Around the foot of a low transport robot runs a thin metal strip that carries the bumper. This part stands on the robot's 5 mm steel base plate and holds the strip against an M4 screw that comes from outside, 10 mm above the plate's top face. At the robot's ends a 3 mm plastic skin with an inner radius of 467 mm lies between strip and part; on the flanks the strip bears on the part directly. A foot against the bumper can push inward with 800 N at the screw. Each robot has 16, so 8,000 are needed a year, for dry indoor use.

A small upright plate is enough, so I cut it by laser from 5 mm S355, the same thickness as the base, and weld it on. It is 28 mm wide and 31 mm high, with the upper corners rounded to 3 mm.

The foot load bends it at its root: 800 N × 10 mm = 8 Nm on a section of 28 × 5² / 6 = 117 mm³, or 69 MPa. S355 bears that easily.

The weld needs more than a plain edge. Skin and strip leave no room for a fillet on the outer face, and a 3 mm fillet on the inner face alone, with a throat of 2.1 mm, would see 8 Nm on 28 × 2.1² / 6 = 20.6 mm³, or 389 MPa. So the lower outer edge has a bevel of 3 × 3 mm, cut after the laser, which is filled with weld and ground flush, besides the fillet inside. The two seams then lie some 4 mm apart and bear 8 Nm / 4 mm = 2,000 N each, or 36 MPa on 28 × 2 mm.

The face stays flat although the skin is curved. Over 28 mm the curve departs by only 0.2 mm, so the lug bears on its two upright edges and cannot rock. The M4 thread runs through the full 5 mm, about seven turns. It is cut in a jig after welding, so that the row of threads fits the strip whatever the welds have pulled.

The part in FreeCAD (millimetres):

```python
"""Band lug, drawn lying flat: y is the height above the floor, with the base plate's top face at y = 25, and z points outward, to the strip."""

import FreeCAD as App
import Part
from FreeCAD import Vector

BAND_SCREW_Z = 35
GROUND, BASE_T = 20, 5
BASE_TOP = GROUND + BASE_T
LUG_W, LUG_H = 28, 31
LUG_BEVEL = 3  # of the lower outer edge, for a weld that is ground flush

piece = Part.makeBox(LUG_W, LUG_H, BASE_T, Vector(-LUG_W / 2, BASE_TOP, 0))

upper_corners = [e for e in piece.Edges
                 if abs(e.CenterOfMass.y - (BASE_TOP + LUG_H)) < 0.001
                 and abs(e.CenterOfMass.z - BASE_T / 2) < 0.001]
piece = piece.makeFillet(3, upper_corners)

lower_outer_edge = [e for e in piece.Edges
                    if abs(e.CenterOfMass.y - BASE_TOP) < 0.001
                    and abs(e.CenterOfMass.z - BASE_T) < 0.001]
piece = piece.makeChamfer(LUG_BEVEL, lower_outer_edge)

# Threads stand at their major diameter.
piece = piece.cut(Part.makeCylinder(4 / 2, BASE_T + 2, Vector(0, BAND_SCREW_Z, -1)))

result = piece
Part.show(result)
```
